An astronaut figure wears a dark instrument on the outside of each forearm. It is decoration, but children will pick at it, so it must sit close, stay on and not turn. One design serves both arms: 200,000 a year, indoors.

Datum: the arm's middle line is the z axis, with the shoulder at z 0 and outward +x. The forearm is two halves meeting at y = 0, and the badge lies across that seam. The outer surface stands at x 8.6 at z -41, 9.7 at z -37, 10.1 at z -30 and 9.4 at z -24.5. It curves away to either side as a rounded box about 7.7 mm in half depth (superellipse exponent 3). The free face runs from z -41.3 to -17. A 2.5 mm hole enters it along x at z -34, open inward to x 6.5.

The badge has no load but fingers, so the answer is a thin cap that gives a nail little to lift. It is a black ABS moulding, 1.1 mm thick, and its back follows the forearm's curve with 0.03 mm left for cement. Cemented to both halves, it also bridges their seam.

A 2.4 mm peg in the 2.5 mm hole places it. One round peg cannot stop it turning, but the curved back can.

The outline is a strap 14.8 mm long that widens to 11.2 mm round the dial, and it stays on the free face. The dial is 6.4 mm across and stands at x 12, about 2 mm proud of the arm, with a sunken ring and a centre button so that it reads as an instrument.

Front and back edges mirror each other about y = 0, so the same badge fits the other arm after half a turn. Everything is drawn along x, and the mould needs no slides.

The model, in build123d:

```python
"""Wrist badge."""

from bisect import bisect
from functools import cache
from itertools import accumulate
from math import copysign, cos, dist, hypot, pi, radians, sin, tan
from build123d import *

DRAFT = 1.5
LEAD_IN = 0.3
FOREARM = [(-43, -5.5, 7.3, 6.4, 3), (-41, -5.8, 8.6, 7.1, 3), (-37, -6.4, 9.7, 7.6, 3), (-30, -6.9, 10.1, 7.8, 3),
           (-24.5, -7.3, 9.4, 7.8, 3), (-22, -7.2, 9.1, 7.7, 3), (-19, -5.6, 8.6, 6.7, 3), (-16, -4.4, 8, 5.6, 3)]
BADGE_Z, BADGE_T, BADGE_RING_D, BADGE_X = -34, 1.1, 6.4, 12
BADGE = [(0, 7.6), (0.9, 7.6), (1.5, 4.4), (2.8, 4), (3.4, 3), (5.6, 2), (5.6, -2), (3.4, -3), (2.8, -4), (1.3, -4.4), (1.2, -7.2), (0, -7.2)]
BADGE_PEG_D = 2.4
X, Y, Z = Vector(1, 0, 0), Vector(0, 1, 0), Vector(0, 0, 1)
BACK = 1


def turned(profile, axis, through=(0, 0, 0)):
    """A profile of (distance along the axis, radius), revolved about that axis."""
    across = Z if abs(axis.Z) < 0.5 else Y
    corners = [Vector(through) + axis * along + across * r for along, r in profile]
    return Solid.revolve(Face(Wire.make_polygon(corners)), 360, Axis(through, axis))


def section(row, out, spans):
    """Half an outline, from the parting plane round to it again; it leans in by the draft."""
    z, u0, u1, depth, fullness, tilt, sag, hollow = row
    across, past = (X if out.Y else Y), 0.3
    half, lean = (u1 - u0) / 2, tan(radians(DRAFT)) * depth
    fine = []
    for k in range(401):
        turn = k * pi / 400
        v = sin(turn) ** (2 / fullness) if 0 < k < 400 else 0
        u = (half - lean * v) * copysign(abs(cos(turn)) ** (2 / fullness), cos(turn))
        fine.append((u + (u0 + u1) / 2, (depth + past - hollow / (1 + (u / 4) ** 2) ** 2) * v - past, z + tilt * v + sag * v * v))
    run = [0, *accumulate(dist(a, b) for a, b in zip(fine, fine[1:]))]
    points = []
    for k in range(spans + 1):
        s = run[-1] * k / spans
        i = min(bisect(run, s), 400) - 1
        u, reach, height = (a + (b - a) * (s - run[i]) / (run[i + 1] - run[i]) for a, b in zip(fine[i], fine[i + 1]))
        points.append(across * u + out * reach + Z * height)
    ends = [(across * -lean + (out * (depth + past) + Z * tilt) * way).normalized() * (run[-1] / spans) for way in (1, -1)]
    curve = Edge.make_spline(points, ends, parameters=list(range(spans + 1)), scale=False)
    return Wire([curve, Edge.make_line(points[-1], points[0])])


def even(rows, count):
    """Rows at even steps, on curves that pass through the given ones without overshooting."""
    steps = [hypot(b[0] - a[0], max(abs(v - u) for u, v in zip(a[1:4], b[1:4]))) for a, b in zip(rows, rows[1:])]
    rates = [[(v - u) / h for u, v in zip(a, b)] for a, b, h in zip(rows, rows[1:], steps)]
    slopes = [rates[0], *([2 * p * q / (p + q) if p * q > 0 else 0 for p, q in zip(a, b)] for a, b in zip(rates, rates[1:])), rates[-1]]
    laid = []
    for i in range(count):
        s, k = i * sum(steps) / (count - 1), 0
        while k < len(steps) - 1 and s > steps[k]:
            s, k = s - steps[k], k + 1
        t, h = s / steps[k], steps[k]
        laid.append([(1 + 2 * t) * (1 - t) ** 2 * a + t * (1 - t) ** 2 * h * p + t * t * (3 - 2 * t) * b + t * t * (t - 1) * h * q
                     for a, b, p, q in zip(rows[k], rows[k + 1], slopes[k], slopes[k + 1])])
    return laid


def inset(rows, wall, closed):
    """The rows of the surface that lies one wall further in; closed ends move in too."""
    low, high, inner = rows[0][0], rows[-1][0], []
    for k, row in enumerate(rows):
        a, b = rows[max(k - 1, 0)], rows[min(k + 1, len(rows) - 1)]
        lift = wall * (1 - 2 * (row[0] - low) / (high - low)) if closed else 0
        moved = []
        for column, way in ((1, -1), (2, 1), (3, 1)):
            slope = way * (b[column] - a[column]) / (b[0] - a[0])
            moved.append(row[column] - way * wall * max(hypot(1, slope) - slope * lift / wall, 0.5))
        inner.append((row[0] + lift, *moved, *row[4:]))
    return inner


def half_body(rows, out, wall=0.0, closed=True, count=0, spans=14):
    """Half a sculpted body on the side `out` of its parting plane, smooth through count sections, or else creased at each row.
    A row is z, two edges at the parting, depth, fullness (2 is an ellipse), and tilt, sag and hollow at full depth."""
    rows = [(*row, 0, 0, 0)[:8] for row in rows]
    rows = inset(rows, wall, closed) if wall else rows
    whole = Solid.make_loft([section(row, out, spans) for row in (even(rows, count) if count else rows)], ruled=not count)
    return whole.split(Plane((0, 0, 0), z_dir=out), Keep.TOP)


@cache
def forearm_body(side, wall=0.0):
    return half_body(FOREARM, Y * side, wall, closed=False, count=14, spans=12)


with BuildPart() as badge:
    with BuildSketch(Plane.YZ.offset(5)):
        with BuildLine():
            Polyline([(y, BADGE_Z + z) for y, z in BADGE], close=True)
        make_face()
    extrude(amount=10, dir=X)
    add(forearm_body(BACK, -BADGE_T), mode=Mode.INTERSECT)
    add(forearm_body(BACK, -0.03), mode=Mode.SUBTRACT)
    mirror(about=Plane.XZ)
    r = BADGE_RING_D / 2
    dial = [(-1.6, 0), (-1.6, r), (-0.2, r), (0, r - 0.2), (0, r - 1), (-0.5, r - 1.2), (-0.5, 1), (-0.1, 0.8), (-0.1, 0)]
    add(turned(dial, X, (BADGE_X, 0, BADGE_Z)))
    r = BADGE_PEG_D / 2
    add(turned([(7, 0), (7, r - LEAD_IN), (7 + LEAD_IN, r), (10.6, r), (10.6, 0)], X, (0, 0, BADGE_Z)))

result = badge.part
```
